The rear of a small air cylinder is closed by a cover that also stops the piston. Measure forward from the front face of the circlip that holds it.
- Seat: 16 H8, full size from 0.6 to 3.5 mm, where a shoulder narrows it to 15.6 mm. Behind 0.6 it flares toward the circlip's groove, which starts at 0.15.
- While the circlip is sprung in, the cover must slide forward clear of that groove.
- An O-ring 14 x 1 seals the cover in the seat.
- Air enters by a 1.2 mm side hole centred at 4.5 mm, and must reach the piston.
- The piston's 13 mm bumper stops at 4.9 mm, with up to 550 N. An 8.2 mm collar leads it by 1.5 mm and needs another 1 mm when the bumper is squashed.
- Proof pressure is 10.5 bar. The rear face is open to coolant mist.
- Yearly need: 5,000.

The bumper's 550 N exceeds the 201 × 1.05 = 211 N of proof pressure. Over the ring that it meets, 9 to 13 mm across, it makes less than 10 MPa. I turn it from C360 brass bar and nickel plate it against the mist.

It is 4.9 mm long and 15.95 mm across. The front 1.75 mm is reduced to 13 mm, so air from the side hole has a 1.3 mm gap all round. That step also leaves 0.35 mm of forward play, and pushed home the cover stands 0.2 mm clear of the circlip groove.

The O-ring groove is 1.5 mm wide with a 14.5 mm root. It leaves 0.75 mm for the 1 mm cord, a squeeze of 25%. A 0.8 mm land behind it keeps the O-ring ahead of the flare.

In the front face, a recess 9 mm across and 2.5 deep takes the collar with the 1 mm asked for. The floor behind it is 2.4 mm thick.

CAD program (CadQuery, mm):

```python
"""Head cover.

Its front face, which stops the bumper, is z = 0, and z points to the rear: the circlip's front face is at z = COVER_L.
BORE_AT, SEAT_AT, RETAINER_AT, PISTON_AT, COVER_AT, CLIP_AT and CLIP_GROOVE_END are distances behind the shoulder
at the front of the cylinder's body, with the rod drawn in.
"""

import cadquery as cq

STROKE = 20  # type 15 x 20 D, held to +1.0 / 0
TRAVEL = STROKE + 0.5  # from stop to stop, in the middle of that band
BODY_L = 45.5
LEAD_IN = 0.3
EDGE = 0.1
BORE_AT = 3.5  # the front wall
RECESS_D = 9
SEAT_D, SEAT_AT = 16, 39.5  # the cover's seat and its shoulder
CLIP_EDGE = 1.2
CLIP_GROOVE_END = BODY_L - LEAD_IN - CLIP_EDGE
SEAL_W = 1.3
GASKET_GROOVE_W, GASKET_GROOVE_DEPTH = 1.5, 0.75
MAGNET_T = 3
BUMPER_D, BUMPER_T = 13, 1.5
COLLAR_L = 1.5
RETAINER_STEP_L, RETAINER_LAND = 1.5, 2  # the step keeps the front airway open
RETAINER_L = COLLAR_L + BUMPER_T + RETAINER_STEP_L + RETAINER_LAND
HUB_L = MAGNET_T + 0.2
PISTON_LAND, SEAL_GROOVE_W = 1.4, SEAL_W + 0.3
PISTON_BACK = HUB_L + 2 * PISTON_LAND + SEAL_GROOVE_W
RETAINER_AT = BORE_AT + TRAVEL - COLLAR_L
PISTON_AT = RETAINER_AT + RETAINER_L
COVER_AT = PISTON_AT + PISTON_BACK + BUMPER_T
CLIP_T = 1
CLIP_AT = CLIP_GROOVE_END - CLIP_T
COVER_D = SEAT_D - 0.05
COVER_L = CLIP_AT - COVER_AT
COVER_RECESS_L = COLLAR_L + 1  # the collar stays clear when the bumper is squashed
COVER_PLAY = 0.35  # pushed home on its shoulder, the cover leaves the whole circlip groove free
COVER_SPIGOT_L = SEAT_AT + COVER_PLAY - COVER_AT  # rear port air passes round the spigot
COVER_BACK_LAND = 0.8
COVER_GROOVE_AT = COVER_L - COVER_BACK_LAND - GASKET_GROOVE_W

spigot = cq.Workplane("XY").circle(BUMPER_D / 2).extrude(COVER_SPIGOT_L)
gasket_groove = (
    cq.Workplane("XY")
    .workplane(offset=COVER_GROOVE_AT)
    .circle(SEAT_D / 2)
    .circle(SEAT_D / 2 - GASKET_GROOVE_DEPTH)
    .extrude(GASKET_GROOVE_W)
)
recess = cq.Workplane("XY").circle(RECESS_D / 2).extrude(COVER_RECESS_L)

cover = (
    cq.Workplane("XY")
    .workplane(offset=COVER_SPIGOT_L)
    .circle(COVER_D / 2)
    .extrude(COVER_L - COVER_SPIGOT_L)
    .edges("%CIRCLE")
    .chamfer(EDGE)
    .union(spigot)
    .cut(gasket_groove)
    .cut(recess)
)

result = cover
```
